Current enters our motor through two of these, 4,000,000 a year. Customers push on a receptacle made for 2.8 x 0.5 mm flat tabs, or solder a wire.

Take the front of the plastic holder's floor as datum, rearward positive. The holder's slot is 0.5 x 3.5 mm and 2.1 long, and your part enters it from the front. It must then stay put under a 64 N push from the rear, and under a pull. A steel plate lies about 1 mm from it on the side toward the shaft. In front of the floor it carries a brush spring of 0.14 mm strip, which lies on the shaft side. That spring has two 1.04 mm holes, 2.1 apart across the part, at -3.1.

Rated current is 4 A, with 25 A at stall. The receptacle needs 6 mm of tab.

Brass strip of 0.5 mm conducts, solders and already has the tab's thickness, so a stamped flat blank is nearly the whole part.

The foot is 5.2 mm wide, and its shoulder stops on the holder's floor when the receptacle is pulled. Against a push there are two barbs on each edge, 3.9 wide in the 3.5 slot. A 1.6 mm lance, struck after fitting, bears on the slot's rear end. Together they have 1.2 mm² of bearing: 64 N makes 53 MPa on the plastic. The lance points outward, away from the steel plate.

Two 1 mm rivets are half-sheared from the foot's own metal and headed over the brush spring, which saves loose rivets and a weld.

The tab is 2.8 wide and ends at 9.2, with 6 mm behind the lance. An eye of 2 x 1.3 takes a soldered wire.

CAD program (FreeCAD, mm):

```python
"""Terminal."""

import math

import FreeCAD as App
import Part
from FreeCAD import Vector

LEAD_IN = 0.3
SEAT_AT = 35.3
HOLDER_FLOOR = 0.9
SOCKET_H = 1.2
TERMINAL_TIP = 43.6
TERMINAL_TIP_R = 0.7
TERMINAL_W, TERMINAL_T = 2.8, 0.5  # flat tab 2.8 x 0.5, DIN 46244
EYE_L, EYE_W, EYE_FROM_TIP = 2, 1.3, 1.9
FOOT_W, FOOT_L, FOOT_R, WAIST_W = 5.2, 5.3, 0.3, 3.4
BARBS = 2
BARB_W = 3.9
BARB_FIRST = 0.4
BARB_PITCH = 0.9
BARB_LAND = 0.25
BARB_RAMP = 0.4
LANCE_W, LANCE_L, LANCE_RISE = 1.6, 1.1, 0.6
RIVET_D = 1
RIVET_SPACING = 2.1
RIVET_HEAD_D = 1.3
RIVET_HEAD_H = 0.08
ARM_T = 0.14
BRUSH_AT = 31.3
FOOT_AT = SEAT_AT - HOLDER_FLOOR
SLOT_L = HOLDER_FLOOR + SOCKET_H
RIVET_PROUD = ARM_T + RIVET_HEAD_H * (RIVET_HEAD_D / RIVET_D) ** 2


def rounded_outline(corners):
    """A face from corners (x, y, corner radius)."""
    points = [Vector(x, y, 0) for x, y, r in corners]
    bends = []
    for i, (x, y, r) in enumerate(corners):
        p = points[i]
        if not r:
            bends.append((p, None, p))
            continue
        back = (points[i - 1] - p).normalize()
        ahead = (points[(i + 1) % len(points)] - p).normalize()
        half_angle = back.getAngle(ahead) / 2
        setback = r / math.tan(half_angle)
        middle = p + (back + ahead).normalize() * (r / math.sin(half_angle) - r)
        bends.append((p + back * setback, middle, p + ahead * setback))
    edges = []
    for i, (start, middle, end) in enumerate(bends):
        edges.append(Part.LineSegment(bends[i - 1][2], start).toShape())
        if middle:
            edges.append(Part.Arc(start, middle, end).toShape())
    return Part.Face(Part.Wire(edges))


def slot_outline(x, length, width):
    """A face with round ends, centred on (x, 0)."""
    r = width / 2
    c = length / 2 - r
    a, b = Vector(x - c, -r, 0), Vector(x + c, -r, 0)
    d, e = Vector(x + c, r, 0), Vector(x - c, r, 0)
    return Part.Face(Part.Wire([
        Part.LineSegment(a, b).toShape(),
        Part.Arc(b, Vector(x + length / 2, 0, 0), d).toShape(),
        Part.LineSegment(d, e).toShape(),
        Part.Arc(e, Vector(x - length / 2, 0, 0), a).toShape(),
    ]))


def terminal_corners():
    """The flat outline. x = 0 is the shoulder that stops on the holder's floor; the barbs bite into its slot."""
    half = [(-FOOT_L, FOOT_W / 2, FOOT_R), (0, FOOT_W / 2, FOOT_R), (0, WAIST_W / 2, 0)]
    for k in range(BARBS):
        x = BARB_FIRST + k * BARB_PITCH
        half += [(x, WAIST_W / 2, 0), (x, BARB_W / 2, 0), (x + BARB_LAND, BARB_W / 2, 0), (x + BARB_LAND + BARB_RAMP, WAIST_W / 2, 0)]
    half += [(SLOT_L + LANCE_L - LEAD_IN, WAIST_W / 2, 0), (SLOT_L + LANCE_L, TERMINAL_W / 2, 0), (TERMINAL_TIP - FOOT_AT, TERMINAL_W / 2, TERMINAL_TIP_R)]
    return [(x, -y, r) for x, y, r in half] + half[::-1]


def make_terminal(fitted=True):
    """Flat, with two half-sheared rivets for the brush arm on its upper face, which looks toward the shaft."""
    up = Vector(0, 0, TERMINAL_T)
    terminal = rounded_outline(terminal_corners()).extrude(up)
    eye = slot_outline(TERMINAL_TIP - FOOT_AT - EYE_FROM_TIP, EYE_L, EYE_W)
    terminal = terminal.cut(eye.extrude(up))

    rivets, recesses = [], []
    for y in (-RIVET_SPACING / 2, RIVET_SPACING / 2):
        at = Vector(BRUSH_AT - FOOT_AT, y, 0)
        rivets.append(Part.makeCylinder(RIVET_D / 2, TERMINAL_T + (ARM_T if fitted else RIVET_PROUD), at))
        recesses.append(Part.makeCylinder(RIVET_D / 2, RIVET_PROUD, at))
        if fitted:
            rivets.append(Part.makeCylinder(RIVET_HEAD_D / 2, RIVET_HEAD_H, at + Vector(0, 0, TERMINAL_T + ARM_T)))
    terminal = terminal.multiFuse(rivets).removeSplitter()
    for recess in recesses:
        terminal = terminal.cut(recess)
    if not fitted:
        return terminal

    # The lance: sheared across at the socket's end, and pushed outward, away from the plate's steel
    ramp = [(SLOT_L, 0), (SLOT_L, -LANCE_RISE), (SLOT_L + LANCE_L, 0)]
    profile = Part.makePolygon([Vector(x, -LANCE_W / 2, z) for x, z in ramp + ramp[:1]])
    lance = Part.Face(profile).extrude(Vector(0, LANCE_W, 0))
    terminal = terminal.fuse(lance).removeSplitter()
    return terminal.cut(lance.translated(up))


result = make_terminal()
Part.show(result)
```
